Background: the screw of a honey press runs in this part, which sits inside a hollow steel crossbar and passes the thrust into it.

Requirements:
- Screw: M18 x 2.5, tolerance 6g, right hand, stainless. It enters from above, led by a plain 15 mm tip.
- Crossbar: 304 box section with 3 mm walls. The lower wall has a 28 mm hole and the upper one a 19 mm hole in line with it. From the bar's underside to the inner face of the upper wall is 19 mm.
- The thrust is upward: 4 kN, and 5.5 kN at worst. Up to 15 N m tries to turn the part.
- Nothing should stick out below the bar.
- It is washed with the bar, and the thread is oiled with food-grade oil.
- 3,000 are made a year.

Since the thrust is upward, the part goes in from below and bears on the inside of the upper wall. The weld, round its lower end, then has only the torque to hold. A plain bush of 304 does this: 27.8 mm in diameter to pass the 28 mm hole, and 19 mm long so that it ends flush with the bar's underside. The faced upper end presses on 323 mm² of wall, or 12 MPa at 4 kN.

The thread, M18 x 2.5 in 6H, has nearly seven turns below the lead-in. Its flanks carry about 9 MPa, which is low, as it should be for stainless on stainless. A 90 degree countersink, 19 mm wide, guides the screw in from above.

Bush, bore, countersink and thread are turned in one set-up and parted off. Welding pulls the thread slightly, so it is chased afterwards.

The part in CadQuery (millimetres):

```python
"""Nut."""

from math import radians, tan
import cadquery as cq

BAR_H = 22
BAR_WALL = 3
SCREW_HOLE = 19
NUT_D, NUT_BORE, NUT_MAJOR, NUT_ROOT = 27.8, 15.5, 18.3, 0.2
NUT_H = BAR_H - BAR_WALL
SCREW_D = 18
PITCH = 2.5


def thread_groove(floor, mouth, width):
    """One turn of a 60 degree groove, from its floor of this width to the radius of its mouth."""
    flank = abs(mouth - floor) * tan(radians(30))
    helix = cq.Wire.makeHelix(PITCH, PITCH, SCREW_D / 2)
    return (
        cq.Workplane("XZ")
        .polyline([(floor, -width / 2), (mouth, -width / 2 - flank), (mouth, width / 2 + flank), (floor, width / 2)])
        .close()
        .sweep(helix, isFrenet=True)
    )


groove = thread_groove(NUT_MAJOR / 2, NUT_BORE / 2 - 0.1, NUT_ROOT).val()
grooves = (
    cq.Workplane("XY")
    .pushPoints([(0, 0, i * PITCH) for i in range(-2, round(NUT_H / PITCH) + 1)])
    .eachpoint(lambda loc: groove.moved(loc))
)
nut = (
    cq.Workplane("XY")
    .circle(NUT_D / 2)
    .extrude(NUT_H)
    .faces(">Z")
    .workplane()
    .cskHole(NUT_BORE, SCREW_HOLE, 90)
    .cut(grooves)
)

result = nut
```
